An injector stands over the inlets of a gas chromatograph, and its M4 mounting post needs a hard socket in the glass-filled PBT bracket around them. The socket goes from above into a 7.5 mm hole, 10 mm deep and open at both ends; the recess of a neighbouring screw begins 9 mm from the hole's axis. It must neither turn nor pull out when the injector is fitted or lifted off, it is wiped with 70% ethanol, and 3,000 are needed a year.

A steel post would wear a plastic hole, so the socket is turned from 303 stainless, which cuts freely and needs no coating against ethanol. Its plain 4 mm bore runs right through and lets the M4 post slip in.

The body has a straight knurl, 8.1 mm across its crests, 0.6 mm over the hole, and 7.5 mm in its valleys. It is pressed in hot: the PBT is meant to flow into the knurl, which stops it turning, and into a 2 mm wide groove, which stops it pulling out. The groove is 6.6 mm across, so (6.6 − 4) / 2 = 1.3 mm of wall remains.

The knurl is sized to fill the groove, which takes π/4 × (7.5² − 6.6²) × 2 = 20 mm³ of plastic. A smooth body 7.58 mm across would not be sure to hold: it would bite only 0.04 mm a side, and the 5.5 mm of full body outside the groove would displace just π/4 × (7.58² − 7.5²) × 5.5 = 5 mm³. The knurl bites 0.3 mm a side. Its 36 notches, 0.3 mm deep and 0.6 mm wide, leave π/4 × (8.1² − 7.5²) − 36 × 0.3 × 0.6 / 2 = 4.1 mm² of metal beyond the hole's wall, which displaces 4.1 × 5.5 = 23 mm³.

The lower end narrows to 6.6 mm to enter the hole. At 8 mm long, the body leaves 2 mm of hole free for plastic pushed ahead of it. A 9.5 mm flange, 4.5 mm high, stops it on the bracket's face and stays 4 mm clear of the screw's recess.

The part in CadQuery (millimetres):

```python
"""Post bush. Takes the injector's M4 mounting post; it is set hot, and the plastic flows into its knurl and groove."""

import cadquery as cq


def turned(points):
    """Revolves a profile of (radius, height) about Z."""
    return cq.Workplane("XZ").polyline(points).close().revolve(360, (0, 0, 0), (0, 1, 0))


def groove(d, z, width):
    return turned([(d / 2, z), (d / 2 + 2, z), (d / 2 + 2, z + width), (d / 2, z + width)])


def knurl(d, depth, teeth, length):
    """The notches of a straight knurl, d across its crests, from Z = 0 down."""
    return cq.Workplane("XY").polarArray(d / 2, 180 / teeth, 360, teeth).polygon(4, 2 * depth).extrude(-length)


POST_BUSH = [(2, -8), (3.3, -8), (4.05, -7.5), (4.05, 0), (4.75, 0), (4.75, 4), (4.25, 4.5), (2, 4.5)]
POST_GROOVE = (6.6, -3.5, 2)
POST_KNURL = (8.1, 0.3, 36, 8)  # its valleys are at the hole's 7.5; it displaces enough plastic to fill the groove

result = turned(POST_BUSH).cut(groove(*POST_GROOVE)).cut(knurl(*POST_KNURL))
```
